Two keys, power and mode, sit side by side in the top of a floating robot. This part is what the finger presses, and it also protects the switches.

- Heights are from the boat's keel. The deck has a window 62 × 19 mm, corners 6 mm, widening upward by 1° a side. The seat round its underside is 2.5 mm wide and lies at 217 mm; the deck's face is 6 to 7 mm higher.
- The circuit board lies below, top face at 209.6 mm. Two screws 82 mm apart pull it up toward the deck; it may spring by about 0.4 mm.
- Two switches stand on it, 31 mm apart, tops at 214.8 mm.
- Liquid resin is later poured round the board with the deck upside down. None may reach the switches, nor may pool water afterwards.
- Each key must work alone, and be found by touch.
- Sun and chlorine. 50,000 are needed a year.

One piece has to be spring, seal and key top, which suits silicone pressed from a charge.

The key tops fill the window with 0.4 mm of play all round and stand 0.4 mm above the deck, where a finger finds them. A slot 0.9 mm wide parts them down to the seat. Below it only a 1 mm web joins them to the rim, so one key moves without the other.

The rim is 1.75 mm thick and is clamped between deck and board. Its inner 1.25 mm bears on the deck's seat, and the outer 0.5 mm stands past it. It is 0.2 mm too long, and a bead 0.9 mm wide and 0.4 mm high runs round its foot. The board's screws therefore squeeze up to 0.6 mm of silicone into a closed line, which keeps out first the resin and then the pool.

Two plungers, 4.8 mm at the root, end 0.1 mm above the switches. The gap grows as the board springs away, so a clamped pad doesn't hold a switch down.

The model, in build123d:

```python
"""Key pad."""

import math
from functools import cache
from build123d import *

CREASE = [(0, -246, 5), (60, -244.5, 5), (105, -241, 6), (137, -236, 8), (158, -228, 13), (173, -212, 17), (183, -186, 16), (189, -148, 14), (192, -83, 12), (192, 15, 9),
          (189, 105, 6), (185, 175, 3.5), (179, 209, 3), (167, 229, 3), (148, 242, 3), (118, 249, 3), (62, 253, 3), (0, 254, 3)]
CREASE_PLANE = (196, 0.06)
CROWN = [(186, -237.5, 250.5, (201.5, 0.072), 1.8), (173, -220, 242, (204.5, 0.083), 2.4), (157, -198, 229, (206, 0.091), 2.9), (136, -172, 210, (205, 0.095), 0)]
SKIRT_FOOT = 100
KEY_Y = -203
KEYS = (62, 19)
KEY_SEAT_Z = 217
KEY_BOARD_Z = 208
BOARD_T, SWITCH_H, KEY_GAP = 1.6, 5.2, 0.1  # the gap opens as the key board springs against the pad's rim
KEY_FOOT_Z, KEY_RIM, KEY_BEAD = KEY_BOARD_Z + BOARD_T - 0.2, 1.75, (0.9, 0.4)  # the pad's rim, and width and height of the sealing bead under it


def tan(degrees):
    return math.tan(math.radians(degrees))


def spot(axis, u, v, w):
    """The point at w on an axis; u and v are the other two coordinates, in the order x, y, z."""
    return Vector(*{"x": (w, u, v), "y": (u, w, v), "z": (u, v, w)}[axis])


def outline(axis, corners, w, grow=0.0):
    """A closed wire through corners (u, v) or (u, v, radius), moved outward by grow."""
    points = [Vector(c[0], c[1]) for c in corners]
    hand = math.copysign(1, sum(a.cross(b).Z for a, b in zip(points, points[1:] + points[:1])))
    runs = []
    for k, (corner, here) in enumerate(zip(corners, points)):
        into, out = (here - points[k - 1]).normalized(), (points[(k + 1) % len(points)] - here).normalized()
        turn = math.atan2(into.cross(out).Z, into.dot(out))
        here += Vector(into.Y + out.Y, -into.X - out.X) * (hand * grow / (1 + into.dot(out)))
        if len(corner) == 2:
            runs.append([here])
            continue
        radius = max(corner[2] + grow * hand * math.copysign(1, turn), 0.2)
        leg = radius * math.tan(abs(turn) / 2)
        runs.append([here - into * leg, here + (out - into).normalized() * (radius / math.cos(turn / 2) - radius), here + out * leg])
    runs = [[spot(axis, p.X, p.Y, w) for p in run] for run in runs]
    edges = []
    for run, following in zip(runs, runs[1:] + runs[:1]):
        edges += [Edge.make_three_point_arc(*run)] if len(run) == 3 else []
        edges.append(Edge.make_line(run[-1], following[0]))
    return Wire(edges)


def prism(axis, corners, start, end, draft=0.0, grow=0.0):
    """An outline extruded along an axis; draft narrows it toward its end."""
    first = outline(axis, corners, start, grow)
    if not draft:
        return Solid.extrude(Face(first), spot(axis, 0, 0, end - start))
    return Solid.make_loft([first, outline(axis, corners, end, grow - abs(end - start) * tan(draft))], ruled=True)


def rect(u0, u1, v0, v1, radius=0):
    return [(u, v, radius) if radius else (u, v) for u, v in ((u0, v0), (u1, v0), (u1, v1), (u0, v1))]


def patch(u, v, width, height, radius=0):
    return rect(u - width / 2, u + width / 2, v - height / 2, v + height / 2, radius)


def post(axis, u, v, d, start, end, draft=0.0):
    """A round post of diameter d at its start; draft narrows it toward its end."""
    plane, length = Plane(spot(axis, u, v, start), z_dir=spot(axis, 0, 0, end - start)), abs(end - start)
    return Solid.make_cone(d / 2, d / 2 - length * tan(draft), length, plane) if draft else Solid.make_cylinder(d / 2, length, plane)


def level(plane, y):
    return plane[0] - plane[1] * y


def ring(points):
    """A closed smooth wire, symmetric about x = 0, through the points of its left half."""
    run = [0.0]
    for a, b in zip(CREASE, CREASE[1:]):
        run.append(run[-1] + math.dist(a[:2], b[:2]))
    halves = [(points, 1), ([Vector(-p.X, p.Y, p.Z) for p in points], -1)]
    return Wire([Edge.make_spline(half, [Vector(way, 0, 0), Vector(-way, 0, 0)], parameters=run, scale=False) for half, way in halves])


def crease_points(inset):
    """Points of the crease moved inward, each with the way in which the skirt falls from it."""
    plan = [Vector(x, y) for x, y, _ in CREASE]
    plan = [Vector(-plan[1].X, plan[1].Y), *plan, Vector(-plan[-2].X, plan[-2].Y)]
    for before, here, after, (_, _, lean) in zip(plan, plan[1:], plan[2:], CREASE):
        way = ((here - before).normalized() + (after - here).normalized()).normalized()
        out = Vector(way.Y, -way.X)
        p = here - out * (inset * 0.96)
        yield Vector(p.X, p.Y, level(CREASE_PLANE, p.Y) - 0.35 * inset), out * tan(lean) - Vector(0, 0, 1)


@cache
def skirt(inset=0.0):
    """The superstructure from under the hulls' tops up to the crease."""
    points = list(crease_points(inset))
    return Solid.make_loft([ring([p + fall * (p.Z - SKIRT_FOOT) for p, fall in points]), ring([p for p, _ in points])], ruled=True)


@cache
def cabin(inset=0.0):
    """Skirt and crown as one body."""
    half, nose, stern = max(c[0] for c in CREASE), CREASE[0][1], CREASE[-1][1]
    rings = [ring([p for p, _ in crease_points(inset)])]
    for (wide, fore, aft, plane, droop), share in zip(CROWN, (0.55, 0.25, 0.1, 0)):
        wide, fore, aft = wide - share * inset, fore + share * inset, aft - share * inset
        plan = [(x * wide / half, fore + (y - nose) * (aft - fore) / (stern - nose)) for x, y, _ in CREASE]
        rings.append(ring([Vector(x, y, level(plane, y) - droop * (x / wide) ** 2 - inset * math.sqrt(1 - share**2)) for x, y in plan]))
    below, above = skirt(inset).faces().sort_by(Axis.Z), Solid.make_loft(rings).faces().sort_by(SortBy.AREA)
    return Solid(Shell(below[:-1] + above[:-1]))


def key_window(grow=0.0):
    return prism("z", patch(0, KEY_Y, *KEYS, 6), KEY_SEAT_Z - 0.01, 230, -1, grow)


def band(corners, inner, outer, start, end, draft):
    """A wall round an outline, thinner toward its end."""
    return prism("z", corners, start, end, draft, outer) - prism("z", corners, start, end, -draft, inner)


web, room, (wide, high) = KEY_SEAT_Z - 1, patch(0, KEY_Y, KEYS[0] + 2.5, KEYS[1] + 2.5, 6.25), KEY_BEAD
with BuildPart() as pad:
    add(key_window(-0.4) & cabin(-0.4))
    add(prism("z", patch(0, KEY_Y, 0.9, 30), KEY_SEAT_Z, 230), mode=Mode.SUBTRACT)
    add(prism("z", room, KEY_SEAT_Z, KEY_FOOT_Z, 0, KEY_RIM))
    add(prism("z", room, KEY_BOARD_Z, web), mode=Mode.SUBTRACT)
    add(band(room, (KEY_RIM - wide) / 2, (KEY_RIM + wide) / 2, KEY_FOOT_Z, KEY_FOOT_Z - high, 30))
    add([post("z", side * KEYS[0] / 4, KEY_Y, 5, KEY_SEAT_Z, KEY_BOARD_Z + BOARD_T + SWITCH_H + KEY_GAP, 5) for side in (1, -1)])

result = pad.part
```
